A drone's power board needs a cover against drips and dropped screws. Origin: centre of the board's top face.

The board is 100 (x) by 124 (y), its corners rounded to 3, with screws for M3 at (±45, ±57). The deck lies 8.5 below. Clear height needed is 3 in general, 5.6 over 82 x 49 at (7, -14) and 34 x 20 at (7, 17), and 11.2 over 23.5 x 12 at (37, -11).

Sockets, length by width:
- 21 x 10.5 at (±26, 48), (-2.5, -29)
- 16 x 8.2 at (0, 20), (0, 4), (0, -12)
- 9.6 x 5.8 at (-20, 27), (-33, 27)
- 7.1 x 5.8 at (±42, 16)
- 12.1 x 5.8 at (±7.5, 57)
- 22.1 x 4.2 at (0, -54)

The lowest plugs reach 7.3 high, the next 10, and fingers must grip them. 100 a year.

Fingers must reach plugs only 7.3 mm high, so the roof has to lie low. With 3 mm of room and a 1.2 mm wall its top is at 4.2. The lowest plug then stands 3.1 mm proud and the next size 5.8. A flat roof over the 11.2 mm parts would bury both, so three humps rise only where tall parts stand.

The skirt leaves 0.6 mm round the board and ends 0.3 above the deck. The lid therefore rests on the board and not on the sheet, and drips that reach the roof's edge run off outside. Four posts, 8.6 mm across, stand on the board at its screws. The heads sink into them on to a 2 mm seat, so the same screws hold lid and board.

Each opening is 2 mm longer and 2.4 wider than its socket. The gaps of 1 to 1.2 mm that this leaves keep out an M3 screw but not water: a drip on the roof can run down beside a socket on to the live board. So the board's designer is asked for a conformal coating, 0.05 to 0.1 mm thick on both faces, put on once the sockets are soldered. Contacts are masked, and so are the screw holes, to 9 mm across, so that the lid's posts stand on bare board.

The stepped roof with thirteen openings is simple to sinter in PA12, which also insulates. The openings' corners have a radius of 2.5. With a radius of 1, those at (±26, 48) and (±7.5, 57) would come within 0.001 mm of each other, and no web could form there; 2.5 leaves a web of 1.0 and still 0.5 of room at the sockets' corners.

CAD program (build123d, mm):

```python
"""Power lid."""

from build123d import *

SHEET = 1.5
M3_CLEAR = 3.4
LID_WALL, LID_PLAY, LID_POST, LID_SEAT, LID_ROOM = 1.2, 0.6, 8.6, 2, 3  # the roof lies low, so that every plug stands proud of it
POWER_BOARD = (100, 124, 2)
POWER_HOLES = (90, 114)
STANDOFF_H = 8
BOARD_CORNER = 3
BULK_CAPS_AT = (37, -11)
POWER_HUMPS = (((7, -14), (82, 49, 5.6)), ((7, 17), (34, 20, 5.6)), (BULK_CAPS_AT, (23.5, 12, 11.2)))  # the roof rises over coils, fuses and capacitors
PACK_SOCKETS, TIE_SOCKET = ((-26, 48), (26, 48)), (-2.5, -29)  # XT90
ARM_SOCKETS = ((0, 20), (0, 4), (0, -12))  # XT60I: side, front and rear rotor
SERVO_SOCKETS, AUX_SOCKETS, DATA_SOCKETS, LINK_SOCKET = ((-20, 27), (-33, 27)), ((-42, 16), (42, 16)), ((-7.5, 57), (7.5, 57)), (0, -54)  # JST XH, XH, XH and GH
XT90 = (21, 10.5, 21, 14)
XT60 = (16, 8.2, 16, 8)
XH_H = 10
SIDES = (-1, 1)
HIGH = (Align.CENTER, Align.CENTER, Align.MAX)


def square(width, length):
    return [(u * width / 2, v * length / 2) for u in SIDES for v in SIDES]


def jst_size(ways, pitch):
    return (ways - 1) * pitch + 4.6, 4.2 if pitch < 2 else 5.8


def make_lid(board, holes, floor_t, sockets, humps=()):
    """It covers a board down to the sheet that carries it; z = 0 lies on the board. Each socket and each hump is a place and a size."""
    skirt, top = board[2] + STANDOFF_H - floor_t - 0.3, LID_ROOM + LID_WALL
    rooms = [((0, 0), (board[0] + 2 * LID_PLAY, board[1] + 2 * LID_PLAY, LID_ROOM), BOARD_CORNER + LID_PLAY), *[(spot, size, 1) for spot, size in humps]]
    with BuildPart() as lid:
        for wall, mode in ((LID_WALL, Mode.ADD), (0, Mode.SUBTRACT)):
            for spot, (width, length, height), corner in rooms:
                with BuildSketch(Plane.XY.offset(-skirt)), Locations(spot):
                    RectangleRounded(width + 2 * wall, length + 2 * wall, corner + wall)
                extrude(amount=skirt + height + wall, mode=mode)
        with Locations(*[(x, y, top) for x, y in square(*holes)]):
            Cylinder(LID_POST / 2, top, align=HIGH)
            CounterBoreHole(M3_CLEAR / 2, LID_POST / 2 - 1.1, top - LID_SEAT, top)
        with BuildSketch(Plane.XY.offset(LID_ROOM)):
            for place, size in sockets:
                with Locations(place):
                    RectangleRounded(size[0] + 2, size[1] + 2.4, 2.5)  # so round that a web of 1 stays where two openings meet at their corners
        extrude(amount=XH_H, mode=Mode.SUBTRACT)
    return lid.part


kinds = (((*PACK_SOCKETS, TIE_SOCKET), XT90), (ARM_SOCKETS, XT60), (SERVO_SOCKETS, jst_size(3, 2.5)), (AUX_SOCKETS, jst_size(2, 2.5)), (DATA_SOCKETS, jst_size(4, 2.5)), ([LINK_SOCKET], jst_size(15, 1.25)))

result = make_lid(POWER_BOARD, POWER_HOLES, SHEET, [(Pos(spot), size) for spots, size in kinds for spot in spots], POWER_HUMPS)
```
